Middle piece of a two-way slide that lets a robotic mower's shell give way when it bumps into something. Four per mower, 40,000 a year. Datum: the shell post's axis on the chassis deck, z up, mm.

- It slides along x inside a fixed cap: x ±46, y −27.7 to 39.7, ceiling z 12. Travel 10 each way.
- Inside it a foot slides along y: x ±15, y −11 to 27, 9 high. Travel 10 each way, ended by this part.
- A tube, 20.6 across, rises from the foot at the datum.
- Two springs, 8 across and 24 long, at z 4.5: one along x at y −27.55, shared with the cap; one along y at x 15.15, centred on y 8, shared with the foot.
- Load: 100 N, upward or sideways, when the mower is carried.
- Runs dry, with some dirt and water. The centring springs start at 6 N, so friction must be low.

With only 6 N to bring it back, the slider has to run freely without grease. Acetal does that against the plastic cap and foot, and injection moulding gives all the pockets in one shot.

Outside it measures 72 × 66.8 mm and is 11.7 mm high: 10 mm short of the cap at each end, with 0.3 mm of play at the sides and above. Inside, a room of 30.6 × 58 mm guides the foot and stops it after 10 mm each way.

Each spring lies half in this part and half in its neighbour. Whichever way the slide moves, the spring is squeezed, so one spring centres both directions.

The roof is 2.4 mm thick, with a slot 21.6 mm wide for the tube. When the mower is carried, the foot pulls up on the strips beside the slot. Beside the spring's pocket only 14 mm of the foot's length bears: 50 N at a lever of 2.4 mm makes about 9 MPa there with the foot centred. Spare material is cored from below to keep the walls even.

The model, in FreeCAD:

```python
"""Holder slider."""

import math

import FreeCAD as App
import Part
from FreeCAD import Vector

DRAFT = 0.6  # ribs, bosses and pockets
LEAD_IN = 0.6  # at the mouths of seats
FLOAT = 10
SLIDE_PLAY = 0.3
HOLDER_WALL = 2.4
FOOT, FOOT_HIGH, SLIDER_REACH = (-15, 15, -11, 27), 9, 36
WINDOW, CENTRING_D = 24, 8  # the centring springs' length and diameter
SLEEVE_D = 20.4


def grown(height, draft):
    return abs(height) * math.tan(math.radians(draft))


def rounded(x0, x1, y0, y1, z, radius=0):
    """A closed rectangle at height z; its corners take one radius."""
    if not radius:
        return Part.makePolygon([Vector(x0, y0, z), Vector(x1, y0, z), Vector(x1, y1, z), Vector(x0, y1, z), Vector(x0, y0, z)])
    turns = []
    for x, y, start in ((x0 + radius, y0 + radius, 180), (x1 - radius, y0 + radius, 270),
                        (x1 - radius, y1 - radius, 0), (x0 + radius, y1 - radius, 90)):
        angles = [math.radians(start + turn) for turn in (0, 45, 90)]
        turns.append([Vector(x + radius * math.cos(a), y + radius * math.sin(a), z) for a in angles])
    edges = []
    for turn, following in zip(turns, turns[1:] + turns[:1]):
        edges.append(Part.Arc(*turn).toShape())
        edges.append(Part.LineSegment(turn[-1], following[0]).toShape())
    return Part.Wire(edges)


def pad(x0, x1, y0, y1, root, tip, radius=0, draft=DRAFT):
    """A block, rib or pocket along z: these sizes at its tip, and wider toward its root."""
    def level(z, more):
        return rounded(x0 - more, x1 + more, y0 - more, y1 + more, z, radius and radius + more)
    return Part.makeLoft([level(root, grown(tip - root, draft)), level(tip, 0)], True, True)


def wider(box, by):
    return box[0] - by, box[1] + by, box[2] - by, box[3] + by


def sunk(box, root, tip, radius):
    """A block that has these sizes at its root, and narrows toward its tip."""
    return pad(*wider(box, -grown(tip - root, DRAFT)), root, tip, radius)


HALF_POCKET = CENTRING_D / 2 + SLIDE_PLAY / 2
SLIDER_ROOM = (FOOT[0] - SLIDE_PLAY, FOOT[1] + SLIDE_PLAY, FOOT[2] - FLOAT, FOOT[3] + FLOAT)
SLIDER = (-SLIDER_REACH, SLIDER_REACH, SLIDER_ROOM[2] - HOLDER_WALL - CENTRING_D / 2, SLIDER_ROOM[3] + HOLDER_WALL)
SLIDER_TOP = FOOT_HIGH + SLIDE_PLAY + HOLDER_WALL
X_SPRING_AT, Y_SPRING_AT = (0, SLIDER[2] - SLIDE_PLAY / 2), (FOOT[1] + SLIDE_PLAY / 2, (FOOT[2] + FOOT[3]) / 2)
X_WINDOW, Y_WINDOW = ((x - dx, x + dx, y - dy, y + dy)
                      for (x, y), dx, dy in ((X_SPRING_AT, WINDOW / 2, HALF_POCKET), (Y_SPRING_AT, HALF_POCKET, WINDOW / 2)))


def spring_pocket(window, top):
    """Open below, with a lead-in for the squeezed spring."""
    return [pad(*window, 0, top), pad(*window, 0, LEAD_IN + 0.2, draft=45)]


def make_holder_slider():
    ceiling, reach, (_, x1, y0, y1) = FOOT_HIGH + SLIDE_PLAY, SLEEVE_D / 2 + 0.6, wider(SLIDER, -HOLDER_WALL)
    slider = sunk(SLIDER, SLIDER_TOP, 0, 2)
    slider = slider.cut([pad(*SLIDER_ROOM, 0, ceiling), *spring_pocket(X_WINDOW, ceiling), *spring_pocket(Y_WINDOW, ceiling)])
    walls = [pad(*wider(room, HOLDER_WALL), ceiling, 0) for room in (SLIDER_ROOM, Y_WINDOW)]
    for side in (1, -1):
        hollow = pad(*sorted((side * (X_WINDOW[1] + HOLDER_WALL), side * x1)), y0, y1, 0, ceiling, 0.5)
        slider = slider.cut(hollow.cut(walls))
    slot = Part.Wire([
        Part.LineSegment(Vector(reach, -FLOAT, 0), Vector(reach, FLOAT, 0)).toShape(),
        Part.Arc(Vector(reach, FLOAT, 0), Vector(0, FLOAT + reach, 0), Vector(-reach, FLOAT, 0)).toShape(),
        Part.LineSegment(Vector(-reach, FLOAT, 0), Vector(-reach, -FLOAT, 0)).toShape(),
        Part.Arc(Vector(-reach, -FLOAT, 0), Vector(0, -FLOAT - reach, 0), Vector(reach, -FLOAT, 0)).toShape(),
    ])
    return slider.cut(Part.Face(slot).extrude(Vector(0, 0, SLIDER_TOP))).removeSplitter()


result = make_holder_slider()
Part.show(result)
```
